Job: connect a bought split steel rim to the driven axle of a small outdoor cart, 12 a year.

Take the wheel's middle plane as zero, outward positive, in mm.
- The rim's two pressed discs together are 3 thick, centred on zero. Centre hole 36; four 9 mm holes on a 66 circle for M8 x 12 bolts put in from outside. Nothing else holds the two discs together against the inflated tyre. Inside its barrel there is room for 93 across.
- The axle's neck is 11.98 in diameter and ends at 14.5. A washer against its shoulder faces outward at -28. A 4 x 4 x 16 key sits from -25.2 to -9.2, its top 7.5 from the axis.
- A flat cap, 46 across, is pulled inward by a screw in the axle's end and must clamp this part against the washer.

The wheel carries up to 600 N. Torque is 8 N m driving and 14 N m when the brake falls. Expect rain and grit.

The cap has to press on the hub and never on the axle, so the hub runs from -28 to 15, half a millimetre past the neck's end.

It is turned from 6061-T6: a 40 mm barrel, an 84 mm flange and a 35.8 mm spigot that centres the rim. The flange face lies at -1.5, against the inner disc. Flange thickness follows from the bolts. After 3 mm of rim an M8 x 12 has 9 mm left, so a 10 mm flange with four tapped holes uses all of it and needs no nuts. Let the tyre down before loosening these bolts, or its pressure throws the rim's halves apart. An inflated wheel comes off together with its hub, by the screw in the axle's end.

The bore is reamed to 12 mm and broached for the key, 1.8 mm deep. Braking puts 14/0.006 = 2.3 kN on the key. About 1.5 mm of its height and 12 mm of its straight length bear on the hub, which gives 130 MPa. That is roughly half of what 6061-T6 yields at, so the hub needs no steel insert. It stays bare, as 6061-T6 stands rain without a coating.

The part in build123d (millimetres):

```python
"""Drive hub."""

import math
from build123d import *

LEAD_IN = 0.5
UNDER = (Align.CENTER, Align.CENTER, Align.MAX)
RIM_SHEET = 1.5
RIM_PILOT = 36
RIM_PCD = 66
HUB_IN, HUB_OUT, HUB_D, HUB_FLANGE_D, HUB_FLANGE_T = -28, 15, 40, 84, 10
BEARING_BORE = 12
HUB_KEYWAY = 7.8
HUB_FACE = -RIM_SHEET
HUB_BACK = HUB_FACE - HUB_FLANGE_T


def ring(diameter, count, start=0):
    turns = [math.radians(start + k * 360 / count) for k in range(count)]
    return [(diameter / 2 * math.cos(a), diameter / 2 * math.sin(a)) for a in turns]


def block(x, y, z, mode=Mode.ADD):
    """A box between two values on each axis."""
    with Locations((sum(x) / 2, sum(y) / 2, sum(z) / 2)):
        Box(abs(x[1] - x[0]), abs(y[1] - y[0]), abs(z[1] - z[0]), mode=mode)


def holes(places, d, deep):
    """Holes that go in against the z axis of each place."""
    with Locations(*places):
        Cylinder(d / 2, deep, align=UNDER, mode=Mode.SUBTRACT)


def turned(*points, mode=Mode.ADD):
    """A body of revolution about z from (diameter, z) corners."""
    revolve(Face(Wire.make_polygon([(d / 2, 0, z) for d, z in points])), Axis.Z, mode=mode)


HUB_OUTSIDE = [(HUB_D - 1, HUB_IN), (HUB_D, HUB_IN + LEAD_IN), (HUB_D, HUB_BACK), (HUB_FLANGE_D - 1, HUB_BACK), (HUB_FLANGE_D, HUB_BACK + LEAD_IN),
               (HUB_FLANGE_D, HUB_FACE - 1), (HUB_FLANGE_D - 2, HUB_FACE), (RIM_PILOT - 0.2, HUB_FACE), (RIM_PILOT - 0.2, HUB_OUT - 1), (RIM_PILOT - 2.2, HUB_OUT)]

with BuildPart() as hub:
    turned(*HUB_OUTSIDE, (BEARING_BORE, HUB_OUT), (BEARING_BORE, HUB_IN + LEAD_IN), (BEARING_BORE + 1, HUB_IN))
    block((0, HUB_KEYWAY), (-2, 2), (HUB_IN, HUB_OUT), Mode.SUBTRACT)  # DIN 6885 keyway
    holes([(x, y, HUB_FACE) for x, y in ring(RIM_PCD, 4)], 8, HUB_FLANGE_T)

result = hub.part
```
